A drone's folding arm must click into place when open and when folded. This part does it: it sits in the arm's pivot eye, round a fixed steel post, and turns with the arm.

Heights are from a shoulder on the post. Across the shoulder runs a ridge, 6.1 mm long, 0.81 high, 3.4 wide at its foot and 0.6 at its crest, with 30° flanks. The post's core is 3.2 mm thick there. The eye's bore is 6.3 mm, with two opposite slots 2.5 wide and 7.9 over both. With the arm open the ridge lies 60° to one side of the slots' line; after the 120° swing, 60° to the other.

A coil spring, 6 mm outside and 4.2 inside, pushes down with 33 N when its lower end is at 2.65 mm, and with 16 N more for each millimetre it is lifted. The arm must stay pressed on its stop at both ends. The joint is greased. We need 240,000 a year.

The part has to slide up and down in the eye while turning with it, under 33 N, against steel. Acetal slides well and moulds accurately, so it is a moulded disc, 6.1 mm across and 2.4 thick, with two lugs 2.4 wide that run in the eye's slots. The 3.35 mm bore clears the post.

The underside has two opposite grooves with 30° flanks to match the ridge. Each spans 180 − 120 = 60°, so the ridge meets one flank with the arm open and the opposite one with it folded. Between them it rides on flat lands.

At either stop the cam still stands 0.25 mm up the flank. Without that it would bottom out and the arm would rattle. The push there is 33 N × tan 30° × 2.4 mm, about 0.05 N m before friction.

On the crest the spring gives 42 N over some 1.65 mm², or 25 MPa, which acetal bears.

The model, in CadQuery:

```python
"""Detent cam. z = 0 lies 1.6 (JOURNAL_H) below the post's shoulder."""

import math
import cadquery as cq

FOLD = 120
PIN_FOOT = 3.2
JOURNAL_H = 1.6
CAM_D = 6.1
CAM_T = 2.4
CAM_LUG = (3.95, 2.4)
RIDGE_FOOT = 3.4
FLANK = 30
CAM_BIAS = 0.25
CAM_Z = JOURNAL_H + CAM_BIAS
GROOVE = 180 - FOLD


def tan(degrees):
    return math.tan(math.radians(degrees))


def groove_outline(by=0.0):
    """Corners of the groove's triangle, with its edges moved outward."""
    half = math.radians(GROOVE / 2)
    apex = -by / math.sin(half)
    end = CAM_D * math.cos(half) + by
    b = (end - apex) * math.tan(half)
    return [(apex, 0), (end, -b), (end, b)]


def cam_lugs():
    reach, width = CAM_LUG
    return (
        cq.Workplane("XY", origin=(0, 0, CAM_Z))
        .rect(width, 2 * reach - 0.2)
        .extrude(CAM_T)
        .edges("|Z")
        .fillet(0.4)
    )


def make_detent_cam():
    """Its lands ride over the post's ridge; at each end of the fold a flank presses the arm against its stop."""
    cam = (
        cq.Workplane("XY", origin=(0, 0, CAM_Z))
        .circle(CAM_D / 2)
        .extrude(CAM_T)
        .union(cam_lugs())
        .faces(">Z")
        .workplane(origin=(0, 0, 0))
        .hole(PIN_FOOT + 0.15)
    )
    groove = (
        cq.Workplane("XY", origin=(0, 0, JOURNAL_H))
        .polyline(groove_outline(RIDGE_FOOT / 2))
        .close()
        .workplane(offset=RIDGE_FOOT / 2 * tan(FLANK), origin=(0, 0, 0))
        .polyline(groove_outline())
        .close()
        .loft(ruled=True)
    )
    return cam.cut(groove).cut(groove.rotate((0, 0, 0), (0, 0, 1), 180))


result = make_detent_cam()
```
